Wanted: one carrier for everything that looks or shines out of a delivery robot's front skirt.

Datum: the top face of a level steel plate, on the robot's centre line. It has M4 threads at x ±22 and ±66, in a row 13 mm behind the mounting face for the units.

- Two light boards, centred at x ±127, 62 up, fixing holes 76 apart, with a plug on the back.
- An ultrasonic sensor at x 0, 87 up, holes 56 apart, with a plug on the back just below.
- A stop button, 48 up: 22 mm body, in a cup with three screws on a 38 mm circle. Allow a 100 N push.
- A depth camera 60 to the right, seen from ahead, its lower edge 78 up, 44 wide, two screws 28 apart and 10 above that edge. It looks 20° above level.
- A deck lug passes 84 up, 93 to 117 to the left, seen from ahead.
- Cables need tying.
- 1,500 a year.

The units share one upright face and the seat is level, so this is an angle: a foot with four holes and a wall folded up from it. Wings reach out to x ±174 for the light boards and stop 78 mm up, under the deck's lug. The middle rises to 98 mm for the sensor.

The camera needs its own angle. A tab 44 mm wide is cut from the wall and folded back by 20°, which saves a separate wedge and its screws.

The stop button gives the main load. 100 N at 48 mm gives 4.8 N m, and across the foot's screw row, 172 mm less four holes, 2 mm sheet sees about 47 MPa. Mild steel carries that easily.

Boards and sensor sit on self-clinching standoffs in 4.2 mm holes, so they are screwed from the front only. Windows behind the boards and the sensor pass the plugs, and paired slots take cable ties. The part is laser cut, folded and powder coated.

The model, in FreeCAD:

```python
"""Front bracket. Its wall faces +y, with the units' mounting face at y = 200; the steel plate's top is at z = 100, and the camera's side is -x."""

import math
import FreeCAD as App
import Part
from FreeCAD import Vector

X, Y, Z = Vector(1, 0, 0), Vector(0, 1, 0), Vector(0, 0, 1)
SIDES = (-1, 1)
CLEAR = {3: 3.4, 4: 4.5, 5: 5.5, 6: 6.6}  # ISO 273, medium
STANDOFF_D = 4.2
CASTER_PLATE_T = 5
BRACKET_T = 2
STOP_Z = 148
STOP_HOLE = 22.4
STOP_LEG_R = 19
SONAR_Z = 187
CASTER_Z = 95
CASTER_PLATE_TOP = CASTER_Z + CASTER_PLATE_T
END_Y = 200  # the wall's outer face, on which the units are mounted
LIGHT_X = 127
LIGHT_Z = 162
LIGHT_HOLES = 76
HIGH_EYE_X, HIGH_EYE_Z, HIGH_EYE_RISE, HIGH_EYE_TAB = 60, 176, 20, 19  # the depth camera's distance from the middle, and its tab's fold line, lean and length
FLOOR_EYE = (44, 34, 10)


def mirrored(*points):
    """The points and their images across x = 0."""
    return [(side * x, y) for x, y in points for side in SIDES]


STOP_LEGS = [(STOP_LEG_R * math.sin(k * math.tau / 3), -STOP_LEG_R * math.cos(k * math.tau / 3)) for k in range(3)]
STOP_SCREWS = [(x, STOP_Z + z) for x, z in STOP_LEGS]
FLOOR_EYE_SCREWS = mirrored((14, 24))
END_SCREWS = mirrored((22, 187), (66, 187))
LIGHT_SCREWS = mirrored(*[(LIGHT_X + side * LIGHT_HOLES / 2, LIGHT_Z) for side in SIDES])
SONAR_SCREWS = mirrored((28, SONAR_Z))


def rise(run, degrees):
    return run * math.tan(math.radians(degrees))


def level(z):
    """Profile in x and y; it extrudes upward."""
    return App.Placement(Vector(0, 0, z), App.Rotation())


def across(y):
    """Profile in x and z; it extrudes toward -y, back from the wall's outer face."""
    return App.Placement(Vector(0, y, 0), App.Rotation(X, 90))


def plane(origin, x_dir, z_dir):
    return App.Placement(origin, App.Rotation(x_dir, z_dir.cross(x_dir), z_dir, "ZXY"))


HIGH_EYE_SEAT = App.Placement(Vector(-HIGH_EYE_X, END_Y, HIGH_EYE_Z), App.Rotation(X, 90 + HIGH_EYE_RISE)) * App.Placement(Vector(0, FLOOR_EYE[1] + 2, 0), App.Rotation(Z, 180))


def outline(points, radii):
    """A face with each corner rounded to its own radius, or left sharp at 0."""
    corners = [Vector(x, y, 0) for x, y in points]
    bends = []
    for i, (corner, r) in enumerate(zip(corners, radii)):
        before = (corners[i - 1] - corner).normalize()
        after = (corners[(i + 1) % len(corners)] - corner).normalize()
        half = before.getAngle(after) / 2
        run = r / math.tan(half)
        middle = corner + (before + after).normalize() * (r / math.sin(half) - r)
        bends.append((corner + before * run, middle, corner + after * run))
    edges = []
    for i, (start, middle, end) in enumerate(bends):
        if radii[i]:
            edges.append(Part.Arc(start, middle, end).toShape())
        edges.append(Part.LineSegment(end, bends[(i + 1) % len(bends)][0]).toShape())
    return Part.Face(Part.Wire(edges))


def rectangle(u0, u1, v0, v1, r=0):
    return outline([(u0, v0), (u1, v0), (u1, v1), (u0, v1)], [r] * 4)


def panes(points, w, h, r=0):
    return Part.makeCompound([rectangle(u - w / 2, u + w / 2, v - h / 2, v + h / 2, r) for u, v in points])


def pane(w, h, r=0, centre=(0, 0)):
    return panes([centre], w, h, r)


def discs(points, d):
    return Part.makeCompound([Part.Face(Part.Wire(Part.makeCircle(d / 2, Vector(u, v, 0)))) for u, v in points])


def symmetric(half):
    """An outline's points from those of its right half."""
    return [*half, *[(-x, y) for x, y in reversed(half)]]


def pad(place, profile, amount):
    return profile.extrude(Vector(0, 0, amount)).transformed(place.toMatrix())


def holes(place, points, d, depth):
    return pad(place, discs(points, d), depth)


def flange(part, corner, out, up, width, height, t, angle=90):
    """Folds a flange up from a sheet, with an inner radius of t and a relief at each end. corner: the middle of the outer corner line."""
    sheet, back = plane(corner, out, up), rise(2 * t, angle / 2)
    part = part.cut(pad(sheet, rectangle(-back, height + t, -width / 2 - t, width / 2 + t), t))
    part = part.cut(pad(sheet, panes([(-back, side * (width + t) / 2) for side in SIDES], 2 * t, t), t))
    hinge = out.cross(up)
    start = corner - out * back
    section = rectangle(0, t, -width / 2, width / 2).transformed(plane(start, up, out).toMatrix())
    bend = section.revolve(start + up * (2 * t), hinge, angle)
    turn = App.Rotation(hinge, angle)
    wall = plane(corner, turn.multVec(out), turn.multVec(up))
    leg = outline([(back, -width / 2), (height, -width / 2), (height, width / 2), (back, width / 2)], [0, 2, 2, 0])
    return part.fuse(bend).fuse(pad(wall, leg, t)).removeSplitter()


BRACKET_TIES = mirrored((66, 152))


def end_bracket():
    """Carries two light boards and a sonar; its wall faces +y."""
    wall = across(END_Y)
    p = pad(level(CASTER_PLATE_TOP), rectangle(-86, 86, 178, END_Y, 2), BRACKET_T)
    p = flange(p, Vector(0, END_Y, CASTER_PLATE_TOP), Y, Z, 172, 30, BRACKET_T)
    points = symmetric([(86, 113), (86, 125), (174, 146), (174, 178), (74, 178), (40, 198)])
    p = p.fuse(pad(wall, outline(points, [3] * len(points)), BRACKET_T)).removeSplitter()
    p = p.cut(holes(level(CASTER_PLATE_TOP), END_SCREWS, CLEAR[4], BRACKET_T))
    p = p.cut(holes(wall, LIGHT_SCREWS, STANDOFF_D, BRACKET_T))
    p = p.cut(pad(wall, panes(mirrored((LIGHT_X, LIGHT_Z)), 20, 14, 3), BRACKET_T))
    p = p.cut(tie_slots(wall, BRACKET_TIES, BRACKET_T))
    p = p.cut(holes(wall, SONAR_SCREWS, STANDOFF_D, BRACKET_T))
    return p.cut(pad(wall, pane(24, 14, 3, (0, SONAR_Z - 8)), BRACKET_T))


def tie_slots(place, points, t):
    """Two slots at each point, with the bridge for a cable tie between them; the cable runs along the plane's x."""
    pairs = [(u, v + side * 5) for u, v in points for side in SIDES]
    return pad(place, panes(pairs, 7, 3.6, 1), t)


t = BRACKET_T
p = end_bracket()
p = p.cut(holes(across(END_Y), [(0, STOP_Z)], STOP_HOLE + 2, t))
p = p.cut(holes(across(END_Y), STOP_SCREWS, CLEAR[3], t))
p = p.cut(pad(across(END_Y), pane(FLOOR_EYE[0] + 2 * t, 30, 0, (-HIGH_EYE_X, HIGH_EYE_Z + 15)), t))
p = flange(p, Vector(-HIGH_EYE_X, END_Y, HIGH_EYE_Z), Z, -Y, FLOOR_EYE[0], HIGH_EYE_TAB, t, HIGH_EYE_RISE)
p = p.cut(holes(HIGH_EYE_SEAT, FLOOR_EYE_SCREWS, CLEAR[3], t))

result = p.removeSplitter()
Part.show(result)
```
